Needed: the back, right and front walls of a small connection box on a robot's wrist. A second folded steel sheet gives left wall, roof and floor and is welded on all round. x forward, y left, z up, mm, from the wrist axis.

- Second sheet: inner faces at y 110.3, z −133.3 and z 184.3, inner fold radius 3; it spans x 215 to 352.
- Back wall: a port plate 84 × 270, centred at y 64, z 40, M5 screws at ±30, ±126; below it a cable entry 84 × 38 at z −115, M4 screws at ±37. Both seal on flat sheet.
- Right wall: a lid 125 × 276, centred at x 283.5, z 38, six M4 screws at ±51.5 and 0, ±127. Fitters reach seven lines through it.
- Free room: x up to 360, y from 0.
- IP54; 400 a year.

Three walls in a row are one strip folded twice, so the piece is laser cut from 2.66 mm DC01 and bent with a 3 mm inner radius. DC01 folds and welds well, and paint protects it.

The right wall's outside is at y 15, which leaves room beside it for lid and screw heads. The free edges stop at the second sheet's inner faces, and their corners are rounded to lie in its folds. The weld then has a close seam all the way round, which IP54 needs.

The openings are smaller than what covers them: 58 × 232 behind the port plate, 58 × 28 at the cable entry and 79 × 226 under the lid. That leaves a flat rim for each seal, once the weld along the cable entry's lower edge is ground. The entry reaches down to z −134, 0.7 mm past the weld seam at z −133.3, and a raised bead there would hold its seal off the sheet. So that seam is welded deep enough to stay tight and ground flush with the back wall from y 22 to 106, before painting. The sheet is too thin for good M4 and M5 threads, so the twelve screw places are holes of 5.4 and 6.4 mm for self-clinching nuts on the inside.

CAD program (OpenSCAD, mm):

```openscad
// Service box.

$fn = 96;

CLINCH_4 = 5.4;  // holes for self-clinching nuts
CLINCH_5 = 6.4;
WRIST_FORK = [115, 155];

// Service box
back = 215;
front = 352;
right = 15;
left = WRIST_FORK[0] - 2;
bottom = -136;
high = 187;

SERVICE_SHEET = 2.66;
SERVICE_MIDDLE = [64, 40];
SERVICE_WINDOW = [58, 232];
SERVICE_SCREWS = grid(60, 252);
SERVICE_HATCH = [79, 226];
SERVICE_LID_AT = [(back + front) / 2, 38];
SERVICE_LID_SCREWS = [for (x = [-51.5, 51.5], z = [-127, 0, 127]) [x, z]];
SERVICE_ENTRY_AT = [SERVICE_MIDDLE[0], -115];
SERVICE_ENTRY_WINDOW = [58, 28];
SERVICE_ENTRY_SCREWS = [[-37, 0], [37, 0]];
BEND_R = 3;

t = SERVICE_SHEET;
r = BEND_R;
eps = 1;

function grid(a, b) = [for (s = [[1, 1], [-1, 1], [-1, -1], [1, -1]]) [s[0] * a / 2, s[1] * b / 2]];

// A rounded rectangle between two opposite corners
module rounded(low, top, r) {
    translate(low + [r, r])
        offset(r = r)
            square(top - low - 2 * [r, r]);
}

module oblong(size, r, about = [0, 0]) {
    rounded(about - size / 2, about + size / 2, r);
}

module holes(spots, d, about = [0, 0]) {
    for (spot = spots)
        translate(about + spot)
            circle(d = d);
}

// A profile in y and z, from start to end along x
module slab_x(start, end) {
    translate([start, 0, 0])
        rotate([90, 0, 90])
            linear_extrude(end - start)
                children();
}

// A profile in x and z, from start to end along y
module slab_y(start, end) {
    translate([0, end, 0])
        rotate([90, 0, 0])
            linear_extrude(end - start)
                children();
}

// Back, right and front walls, open to the left
module channel() {
    open = left + r + t;
    translate([0, 0, bottom])
        linear_extrude(high - bottom)
            difference() {
                rounded([back, right], [front, open], r + t);
                rounded([back + t, right + t], [front - t, open + 2 * r], r);
            }
}

difference() {
    intersection() {
        channel();
        // to lie in the second sheet's folds
        slab_x(back - eps, front + eps)
            rounded([0, bottom + t], [left - t, high - t], r);
    }

    // The weld along the back wall's lower edge is made deep enough to stay tight, and ground flush
    // from y 22 to 106, before painting: the cable entry's seal lies across it
    slab_x(back - eps, back + t + eps) {
        oblong(SERVICE_WINDOW, 4, SERVICE_MIDDLE);
        oblong(SERVICE_ENTRY_WINDOW, 4, SERVICE_ENTRY_AT);
        holes(SERVICE_SCREWS, CLINCH_5, SERVICE_MIDDLE);
        holes(SERVICE_ENTRY_SCREWS, CLINCH_4, SERVICE_ENTRY_AT);
    }

    slab_y(right - eps, right + t + eps) {
        oblong(SERVICE_HATCH, 4, SERVICE_LID_AT);
        holes(SERVICE_LID_SCREWS, CLINCH_4, SERVICE_LID_AT);
    }
}
```
